A robotic mower has a suspension arm on each side of its body. Both arms swing on one cross shaft, which this brief covers. Distances run outward from the mower's middle.

- The body holds the shaft in a 12 mm reamed bore that reaches 46 mm to each side, with one M4 set screw at the middle.
- Each arm turns on two polymer bushes of 12 mm bore. Their flanges' outer faces lie at 46.2 and 138.2 mm.
- The arms swing ±8° all day and must not slide off; up to 0.5 mm of end play is allowed.
- The spring load that bends the shaft most is 540 N on each arm, square to the shaft and centred 104 mm out.
- Wet grass, fertiliser and grit reach the shaft.
- The arms must come off for service with hand tools.
- 2,000 a year.

The load acts 58 mm outside the body's bore, so the shaft bends with 540 × 58 = 31 N·m. At 11.96 mm diameter that gives 187 MPa, which hardened 420 stainless carries easily. Stiffness matters more: the outer bush moves about 0.4 mm, and a 10 mm shaft would double that and let the arm lean.

I choose 420 because it resists wet grass and hardens, so grit in the polymer bushes doesn't score it. The shaft is turned, hardened and ground 0.04 mm under 12 mm, to slide through bore and bushes.

It is 285.4 mm long and the same at both ends. A groove 1.3 mm wide and 10 mm in diameter starts 138.4 mm from the middle, just outside the outer flange, for a standard E-clip. Three millimetres of shaft remain beyond each groove, with a 1 mm lead-in for threading on the bushes.

CAD program (CadQuery, mm):

```python
"""Pivot shaft."""

import cadquery as cq

PIVOT_D = 12
BLOCK_L = 90
BLOCK_X = 92.2
SHAFT_CLIP = BLOCK_X + BLOCK_L / 2 + 1.2


def clip_groove(z, d, groove, t):
    """The points of a shaft's profile round an E-clip's groove that begins at z."""
    return [(d / 2, z), (groove / 2, z), (groove / 2, z + t), (d / 2, z + t)]


def grooved_pin(d, end, clip, groove, width, lead_in):
    half = [*clip_groove(clip, d, groove, width), (d / 2, end - lead_in), (d / 2 - lead_in, end), (0, end)]
    return (
        cq.Workplane("XZ")
        .polyline([(r, -z) for r, z in reversed(half)] + half)
        .close()
        .revolve(360, (0, 0, 0), (0, 1, 0))
    )


SLIP = 0.04
CLIP_10 = 1.3
SHAFT_END = SHAFT_CLIP + CLIP_10 + 3


def make_pivot_shaft():
    return grooved_pin(PIVOT_D - SLIP, SHAFT_END, SHAFT_CLIP, 10, CLIP_10, 1)


result = make_pivot_shaft()
```
